A guide robot's round column needs a front cover that takes knocks from knees and suitcases but doesn't carry the head; 120 are made a year. From the robot's axis and the floor, the column is 99 mm in radius from 415 to 938 mm, and below that flares on a 367 mm arc to 159 mm radius at 214 mm. A fixed plate of 152 mm radius, with its top at 219 mm, can support the foot. Two ribs of 95.8 mm radius, 445 and 730 mm high, tie the cover to the frame. Side panels flank it from about 50° off the front up to an arch at about 776 mm; above the arch it meets the rear cover halfway round. A chest panel fills a shield-shaped opening from 793 mm up, and a sonar funnel needs a 44 mm hole at 339 mm. All seams are 1 mm.

At 120 a year a cover over 700 mm tall doesn't repay an injection tool, so it is vacuum formed from ABS and painted. A half round pulls straight off its tool, since only the outermost edges run along the draw. The other covers of the column have the same surface and can be formed on the same tool.

- **Wall:** 3 mm, for knocks. Its inner radius of 96 mm leaves a 0.2 mm glue line to the ribs, so no screw shows on the front.
- **Foot:** the flare's inner face measures 152 mm at the height of the plate's top, so the shell settles on the plate's rim. This sets its height, and the seams follow.
- **Openings:** the router cuts the side seams and the chest opening, each half a millimetre back from the seam's line. The 44 mm sonar hole is drilled.

Knees and suitcases push the shell against ribs and rim, which lie behind it at three heights.

CAD program (FreeCAD, mm):

```python
"""Front shell."""

import math
import FreeCAD as App
import Part
from FreeCAD import Vector

SEAM = 1  # gap between two shells
WALL = 3
BASE_R = 252.5
SLIT_TOP = 214
CONE_TOP_R = 170
COLUMN_R, FLARE_Z, FLARE_R = 99, 415, 367
SHOULDER_Z = 938
TRIM = 50  # the column's seams are square to the skin at this bearing, and their corners (across, height, radius) are seen from it
SIDE_SEAM = [(-3, 200, 0), (-14, 300, 900), (15, 775, 40), (220, 779, 0), (220, 200, 0)]
CHEST_SEAM = [(-220, 793, 0), (-33, 793, 45), (27, 930, 45), (110, 945, 0), (110, 970, 0), (-220, 970, 0)]
PORT_Z = 339
PORT_D = 44
REAR = Vector(0, 1, 0)
RIGHT = Vector(1, 0, 0)
UP = Vector(0, 0, 1)


def rounded(corners, plane, grow=0):
    """A face through corners (u, v, radius)."""
    points = [Vector(u, v, 0) for u, v, _ in corners]
    area = sum(points[i - 1].cross(points[i]).z for i in range(len(points)))
    axis = Vector(0, 0, math.copysign(1, area))
    bends = []
    for i, point in enumerate(points):
        radius = corners[i][2]
        before = (point - points[i - 1]).normalize()
        after = (points[(i + 1) % len(points)] - point).normalize()
        out_1, out_2 = before.cross(axis), after.cross(axis)
        corner = point + (out_1 + out_2) * (grow / (1 + out_1.dot(out_2)))
        bend = [corner]
        if radius:
            # an outer corner's radius grows, an inner one's shrinks
            radius += math.copysign(grow, before.cross(after).dot(axis))
            half = before.getAngle(after) / 2
            reach = radius * math.tan(half)
            inward = (after - before).normalize()
            middle = corner + inward * (radius / math.cos(half) - radius)
            bend = [corner - before * reach, middle, corner + after * reach]
        bends.append([plane.multVec(p) for p in bend])
    edges = []
    for i, bend in enumerate(bends):
        edges.append(Part.LineSegment(bends[i - 1][-1], bend[0]).toShape())
        if len(bend) == 3:
            edges.append(Part.Arc(*bend).toShape())
    return Part.Face(Part.Wire(edges))


def column_r(z, inset=0):
    return COLUMN_R + FLARE_R - math.sqrt((FLARE_R + inset) ** 2 - max(FLARE_Z - z, 0) ** 2)


def column(inset=0):
    """The column with its flare as a solid, that far inside the skin."""
    waist = Vector(COLUMN_R - inset, 0, FLARE_Z)
    foot = Vector(column_r(SLIT_TOP, inset), 0, SLIT_TOP)
    middle_z = (SLIT_TOP + FLARE_Z) / 2
    middle = Vector(column_r(middle_z, inset), 0, middle_z)
    outline = Part.makePolygon([
        foot,
        Vector(0, 0, SLIT_TOP),
        Vector(0, 0, SHOULDER_Z),
        Vector(COLUMN_R - inset, 0, SHOULDER_Z),
        waist,
    ])
    flare = Part.Arc(waist, middle, foot).toShape()
    profile = Part.Face(Part.Wire(outline.Edges + [flare]))
    return profile.revolve(Vector(0, 0, 0), UP, 360)


TRIM_PLANE = App.Placement(Vector(0, 0, 0), App.Rotation(UP, TRIM) * App.Rotation(RIGHT, 90))
TRIM_NORMAL = TRIM_PLANE.Rotation.multVec(UP)


def side_room(grow):
    """All that lies behind the front seam of the +x side panel."""
    return rounded(SIDE_SEAM, TRIM_PLANE, grow).extrude(TRIM_NORMAL * BASE_R)


def chest_room(grow):
    """All that lies within the chest panel's seam."""
    start = App.Placement(TRIM_NORMAL * -150, TRIM_PLANE.Rotation)
    room = rounded(CHEST_SEAM, start, grow).extrude(TRIM_NORMAL * 300)
    return room.common(room.mirror(Vector(0, 0, 0), RIGHT))


def half_shell():
    """The front half of the column's wall, less the side panels."""
    front = Part.makeBox(2 * BASE_R, BASE_R, SHOULDER_Z, Vector(-BASE_R, -BASE_R - SEAM / 2, 0))
    wall = column().cut(column(WALL)).common(front)
    side = side_room(SEAM / 2)
    return wall.cut(side).cut(side.mirror(Vector(0, 0, 0), RIGHT))


part = half_shell().cut(chest_room(SEAM / 2))
port = Part.makeCylinder(PORT_D / 2, CONE_TOP_R, Vector(0, -CONE_TOP_R, PORT_Z), REAR)

result = part.cut(port).removeSplitter()
Part.show(result)
```
